In a prosthetic foot, a thick aluminium leaf spring is bolted under an ankle bracket. We need a leaf between them that keeps the bracket's front edge from digging in. The datum is the heel end of the bracket's seat, which is 32 mm wide and slopes 28 degrees down to the toe for 74 mm; two M8 bolts cross it 30 mm along, at ±9 mm. The thick leaf is 54 mm wide, and 12 mm thick under the seat. It ends 9 mm thick over a third leaf, whose top lies 147 mm forward and 79.5 mm down, sloping 11 degrees; two M6 bolts at ±13 mm join all three there. Each step bends the thick leaf with 189 N m at the seat's front edge. Stay within 60 mm of width. The foot is made 200 times a year.

This leaf follows the one below it, so it must be thin: bent to the same curve, its stress falls with its thickness. The thick leaf sees 189 N m / 1,296 mm³ = 146 MPa, and 4.76 mm sheet then sees 146 x 4.76 / 12 = 58 MPa.

Even thickness suits sheet. I cut the outline and holes from 7075-T6 by water jet, as a laser's heat leaves fine cracks in this alloy's edges, and roll one gentle bend of 17 degrees, from the seat's slope to the toe's. The bend's middle has a radius of about 78 mm and starts well beyond the seat, so the leaf lies flat under the whole bracket.

It is 46 mm wide, 7 mm past the bracket on each side, and about 180 mm long, to reach 16 mm beyond the toe bolts. The holes are 9 and 6.6 mm. Rounded corners, tumbled edges and paint leave no sharp start for a crack.

The part in build123d (millimetres):

```python
"""Top blade. x points to the toe and z up; the heel end of the bracket's seat, the brief's datum, lies at (-50, 0, -114)."""

import math
from collections import namedtuple
from build123d import *

SIDES = (1, -1)  # outer (lateral) and inner (medial)
PITCH = {2: 0.4, 2.5: 0.45, 3: 0.5, 4: 0.7, 5: 0.8, 6: 1, 8: 1.25, 10: 1.5}
CLEAR = {2: 2.2, 2.5: 2.7, 3: 3.4, 5: 5.5, 6: 6.6, 8: 9}
Bore = namedtuple("Bore", "at way d depth kind sink through", defaults=("drill", 0, False))


def polar(radius, degrees, about=(0, 0)):
    return (about[0] + radius * math.cos(math.radians(degrees)), about[1] + radius * math.sin(math.radians(degrees)))


def slant(origin, degrees, along, across=0):
    """A place along a slanted line, and to the left of it."""
    return polar(across, degrees + 90, polar(along, degrees, origin))


def crossing(a, a_degrees, b, b_degrees):
    turn = math.radians(b_degrees)
    along = ((b[0] - a[0]) * math.sin(turn) - (b[1] - a[1]) * math.cos(turn)) / math.sin(math.radians(b_degrees - a_degrees))
    return polar(along, a_degrees, a)


def leg(hypotenuse, other):
    return math.sqrt(hypotenuse**2 - other**2)


def at_y(point, y):
    return (point[0], y, point[1])


SEAT_AT = (-50, -114)
SEAT_SLOPE = -28
JOINT_AT, JOINT_SLOPE, JOINT_END = (97, -193.5), -11, 16  # on top of the third leaf, at its bolts
TOP_W = 46
TOP_T = 4.76
MAIN_TIP = 9
BLADE_BOLT_AT = 30
BLADE_BOLT_Y = 9
TOE_BOLT_Y = 13
SEAT_NORMAL = at_y(polar(1, SEAT_SLOPE + 90), 0)
JOINT_NORMAL = at_y(polar(1, JOINT_SLOPE + 90), 0)


def upper_blade_path(under_seat, over_joint, radius, beyond=0):
    start, end = slant(SEAT_AT, SEAT_SLOPE, -beyond, -under_seat), slant(JOINT_AT, JOINT_SLOPE, JOINT_END + beyond, over_joint)
    return [start, (*crossing(start, SEAT_SLOPE, end, JOINT_SLOPE), radius), end]


BEND_R, TOP_ENDS = 80, (14, 9)
TOP_PATH = upper_blade_path(TOP_T / 2, MAIN_TIP + TOP_T / 2, BEND_R - TOP_T / 2)


def segments(points, closed=True):
    """An outline as (start, end, radius) pieces; radius 0 is a line."""
    spots, out = [Vector(*p[:2]) for p in points], []
    for k, p in enumerate(points):
        here = spots[k]
        if len(p) == 3 and p[2]:
            a, b = (spots[k - 1] - here).normalized(), (spots[(k + 1) % len(spots)] - here).normalized()
            back = p[2] / math.tan(math.radians(a.get_angle(b)) / 2)
            out += [(here + a * back, 0), (here + b * back, math.copysign(p[2], b.cross(a).Z))]
        else:
            out.append((here, p[3] if len(p) == 4 else 0))
    pairs = zip(out, out[1:] + out[:1] * closed)
    return [((a.X, a.Y), (b.X, b.Y), r) for (a, _), (b, r) in pairs if (a - b).length > 1e-6]


def arc_middle(a, b, radius):
    half = math.dist(a, b) / 2
    rise = math.copysign(abs(radius) - leg(max(abs(radius), half), half), radius)
    return slant(a, math.degrees(math.atan2(b[1] - a[1], b[0] - a[0])), half, -rise)


def sketch(points, plane=Plane.XZ):
    edges = [Edge.make_three_point_arc(a, arc_middle(a, b, r), b) if r else Edge.make_line(a, b) for a, b, r in segments(points)]
    return plane * Face(Wire(edges))


def strip(path, thickness):
    """The outline of a band of even thickness along a path with rounded corners."""
    heads = [math.degrees(math.atan2(b[1] - a[1], b[0] - a[0])) for a, b in zip(path, path[1:])]
    sides = []
    for off in (-thickness / 2, thickness / 2):
        row = [slant(path[0], heads[0], 0, off)]
        for p, before, after in zip(path[1:], heads, heads[1:]):
            turn = (after - before + 180) % 360 - 180
            row.append((*slant(p, before + turn / 2, 0, off / math.cos(math.radians(turn / 2))), p[2] - math.copysign(1, turn) * off))
        sides.append(row + [slant(path[-1], heads[-1], 0, off)])
    return sides[0] + sides[1][::-1]


def pilot(hole):
    """Diameter and depth of the drill that comes before a tap or reamer."""
    if hole.kind == "tap":
        return round(hole.d - PITCH[hole.d] + 0.001, 2 if hole.d < 3 else 1), hole.depth + 1.6 * PITCH[hole.d]
    return (round(hole.d - 0.2, 1), hole.depth + 0.6) if hole.kind == "ream" else (hole.d, hole.depth)


def cutters(holes):
    """The room of each hole, with its pilot, drill point and countersink."""
    out = []
    for hole in holes:
        r, (small, deep) = hole.d / 2, pilot(hole)
        mouth = [(0, 0), (hole.sink / 2, 0), (r, hole.sink / 2 - r)] if hole.sink else [(0, 0), (r, 0)]
        point = small / 2 / math.tan(math.radians(59))
        floor = [(0, hole.depth)] if hole.through or hole.kind == "flat" else [(small / 2, hole.depth), (small / 2, deep), (0, deep + point)]
        out.append(Plane(hole.at, z_dir=hole.way) * Solid.revolve(sketch([*mouth, (r, hole.depth), *floor]), 360, Axis.Z))
    return out


def blade_bolts(under_seat, at_seat, over_joint, at_joint):
    """The bolt holes of an upper leaf, from its upper face; at_seat and at_joint are its thicknesses."""
    return [hole for s in SIDES for hole in (Bore(at_y(slant(SEAT_AT, SEAT_SLOPE, BLADE_BOLT_AT, -under_seat), s * BLADE_BOLT_Y), -Vector(SEAT_NORMAL), CLEAR[8], at_seat, through=True),
                                             Bore(at_y(slant(JOINT_AT, JOINT_SLOPE, 0, over_joint), s * TOE_BOLT_Y), -Vector(JOINT_NORMAL), CLEAR[6], at_joint, through=True))]


TOP_HOLES = blade_bolts(0, TOP_T, MAIN_TIP + TOP_T, TOP_T)

with BuildPart() as leaf:
    extrude(sketch(strip(TOP_PATH, TOP_T)), amount=TOP_W / 2, both=True)
    for end, radius in zip(TOP_PATH[::2], TOP_ENDS):
        fillet([e for e in leaf.edges() if abs(e.length - TOP_T) < 0.01 and math.dist((e.center().X, e.center().Z), end) < 0.01], radius)
    add(cutters(TOP_HOLES), mode=Mode.SUBTRACT)

result = leaf.part
```
